A steel magnet piston needs a bearing that keeps it off a hard-anodised 25 H8 bore over a 16 mm stroke. The bearing lives in a groove of 23 mm root and 15.2 mm width, behind a 24.2 mm land that it has to be fitted over; from the groove's rear wall the piston's nose reaches 32.6 mm forward, where it runs inside a fixed pole with a 0.4 mm gap all round and must not touch. On the way the bearing crosses a recess that interrupts the bore for 4.5 mm, and air has to pass it lengthwise at all times. The series is 1,000 a year.

Acetal slides well on the anodised bore. I turn it, because its diameter sets the piston's play, and the long nose magnifies that play.

The outside is 24.96 mm and the bore 23 mm, a wall of 0.98 mm. The width is 15 mm, so about 10 mm still bears while the band crosses the recess. At that moment 0.1 mm of play lets the nose tip stray about 0.27 mm: 0.05 for the play itself and the rest from tilt. That fits the 0.4 mm gap, but 0.15 mm of play would not, so the turned size has to be checked.

A 4 mm split does two jobs. It lets the band open over the 24.2 mm land and spring into its groove, and it is the air's way past. Chamfers of 0.3 mm on the outer edges help it over the edges of the recess.

The part in CadQuery (millimetres):

```python
"""Guide band. The split lets it spring into its groove, and lets the air by."""

import cadquery as cq

LEAD_IN = 0.3
BORE = 25
GUIDE_ROOT_D = 23
GUIDE_WIDTH = 15
GUIDE_SPLIT = 4
GUIDE_PLAY = 0.04  # off the band; it keeps the nose clear of the outer pole while the band's front end crosses the ring recess

band = (
    cq.Workplane("XY")
    .circle((BORE - GUIDE_PLAY) / 2)
    .extrude(GUIDE_WIDTH)
    .edges("%CIRCLE")
    .chamfer(LEAD_IN)
    .faces(">Z")
    .workplane()
    .hole(GUIDE_ROOT_D)
    .cut(cq.Workplane("XY").box(BORE, GUIDE_SPLIT, GUIDE_WIDTH, centered=(False, True, False)))
)

result = band
```
